The twist throttle of a walk-behind machine must stop firmly at 30 degrees each way, so that neither its sensor nor its spring takes the blow.

Take the throttle tube's axis as the datum. A hardened pin, 6 mm in diameter, turns with the tube. In neutral it points straight down, and its tip is 35 mm from the axis. The sleeve that carries it is 40 mm in diameter. The steel floor of the housing is 44 mm below the axis, and there is 50 mm of free floor both in front of the axis and behind it.

An attendant can twist with 10 N m against the stop. The housing is closed, but may be damp. Please design the fixed stop, 600 a year.

Both stops go into one plate, so the angle between them comes from a single cut and needs no setting. It is a fork of 5 mm S235, laser cut, welded upright on the floor and coated with the housing.

Each horn's inner flank lies parallel to the pin at 30 degrees, offset by the pin's 3 mm radius. The pin therefore meets it along a line, from about 27 mm out to its tip, and not on a corner. The horns stay about 6 mm clear of the sleeve. The gap's bottom is 37 mm below the axis, which leaves 2 mm under the pin.

At a mean radius of 31 mm, 10 N m becomes 323 N. The horn's root is about 12.7 mm wide, and bending there is roughly 36 MPa. The 72 mm base gives a long weld.

The model, in build123d:

```python
"""Throttle stop. The sleeve's stop pin swings between its two horns. Origin: the tube's axis."""

from build123d import *

T_BOX = 3
T_FRAME = 5
HEAD_Z = 958
HANDLE_Z = 1005
TWIST = 30
PIN_D = 6
STOP_PIN_REACH = 35

floor, reach, half = HEAD_Z + T_BOX - HANDLE_Z, STOP_PIN_REACH + 2, 36
tip, root = (Vector(PIN_D / 2, -r).rotate(Axis.Z, TWIST) for r in (24, reach + 1))
horn = [(half, floor), (half - 6, tip.Y), (tip.X, tip.Y), (root.X, root.Y), (root.X, -reach)]
with BuildPart() as stop:
    with BuildSketch() as outline:
        Polygon(*horn, *[(-x, y) for x, y in horn[::-1]], align=None)
        fillet([v for v in outline.vertices() if v.Y > floor + 1], 2)
    extrude(amount=T_FRAME / 2, both=True)

result = stop.part
```
